An outdoor load bank of 1300 kg needs a skid member across its front and another across its rear, through which truck forks at least 100 mm wide enter and on which the frame stands. From the member's middle and the ground, two fork troughs, 290 mm wide inside with floors at 24 mm and roofs, further in, at 115 mm, butt against its inner side 250 mm left and right; the corner posts, 1600 mm apart over their outer faces, and a sill between them stand on it at 140 mm, and troughs and side channels start 50 mm behind the cabinet's face. Allow 3.2 kN upward from each fork (half the weight on two forks: 1300 × 9.81 / 4), and at the front provide for two M12 earth bolts, 25 mm left and 595 mm right at 65 mm height, that stay inside the cabinet's outline; make 200 a year.

Forks must pass and lift here, and the troughs need a flat face to butt against. So the part is a channel with its 50 mm flanges outward, laser cut from 4.76 mm S235, folded, and powder coated with the welded frame. The flanges also shelter the earth bolts, whose heads and washers stand only 10 mm off the web.

The two pockets are 280 × 90 mm. They are 5 mm narrower than the trough on each side, and their lower edge is 1 mm above its floor, so a fork can't catch on the trough's end. Their upper edge is level with the roofs at 115 mm. The 25 mm left above it works with the flange and the sill welded on top to carry the fork's 3.2 kN.

Holes of 14.8 mm centre M12 weld nuts. Both ends use the same part, so at the rear these two holes stay empty.

The part in build123d (millimetres):

```python
"""End channel, seen from outside: x = 0 is its middle, y = 0 lies 70 mm above the ground, and z = 0 is the web's inner side, with the flanges toward +z."""

from build123d import *

WIDTH = 1600
HEIGHT = 2000
PLATE = 4.76
WELD_NUT_HOLE = {8: 10.5, 12: 14.8}
SKID_H, SKID_FLANGE = 140, 50
POCKET_W, POCKET_H, POCKET_R = 280, 90, 5
END_POCKET = 250
EARTH_BOLT_X, EARTH_BOLT_Z = (-25, 595), 65


def drill(points, d, plane=Plane.XY, depth=None):
    """Holes square to a plane of the piece being built: through all, or depth to each side of it."""
    if points:
        with Locations(*[plane.location * Pos(*point) for point in points]):
            Cylinder(d / 2, 2 * (depth or HEIGHT), mode=Mode.SUBTRACT)


def block(w, h, z0, z1, at=(0, 0), r=0, mode=Mode.ADD):
    """A pad or pocket of w x h from z0 to z1."""
    with BuildSketch(Plane.XY.offset(z0)) as outline:
        with Locations(at):
            RectangleRounded(w, h, r) if r else Rectangle(w, h)
    extrude(outline.sketch, z1 - z0, mode=mode)


def bent(points, t, r=None):
    """Section of a sheet of thickness t along a middle line, with inside radius r at each corner."""
    r, line = r or t, [Vector(*point) for point in points]
    ways = [(b - a).normalized() for a, b in zip(line, line[1:])]
    normals = [Vector(-way.Y, way.X) for way in ways]
    mitres = [normals[0], *[(a + b) / (1 + a.dot(b)) for a, b in zip(normals, normals[1:])], normals[-1]]
    left, right = ([point + mitre * side * t / 2 for point, mitre in zip(line, mitres)] for side in (1, -1))
    with BuildSketch() as section:
        Polygon(*[(point.X, point.Y) for point in right + left[::-1]], align=None)
        for k in range(1, len(line) - 1):
            inside, outside = (left, right) if ways[k - 1].cross(ways[k]).Z > 0 else (right, left)
            for corner, radius in ((inside[k], r), (outside[k], r + t)):
                fillet(section.vertices().sort_by_distance(corner)[0], radius)
    return section.sketch


def channel(w, depth, t):
    """Section of a U, w wide outside, its back on the first axis and its legs reaching to depth."""
    half, back = (w - t) / 2, t / 2 if depth > 0 else -t / 2
    return bent([(-half, depth), (-half, back), (half, back), (half, depth)], t)


length = WIDTH
pocket = END_POCKET
bolts = [(x, EARTH_BOLT_Z - SKID_H / 2) for x in EARTH_BOLT_X]

with BuildPart() as part:
    extrude(Plane.YZ * channel(SKID_H, SKID_FLANGE, PLATE), length / 2, both=True)
    for u in (-pocket, pocket):
        block(POCKET_W, POCKET_H, 0, PLATE, (u, 0), POCKET_R, Mode.SUBTRACT)
    drill(bolts, WELD_NUT_HOLE[12])

result = part.part
```
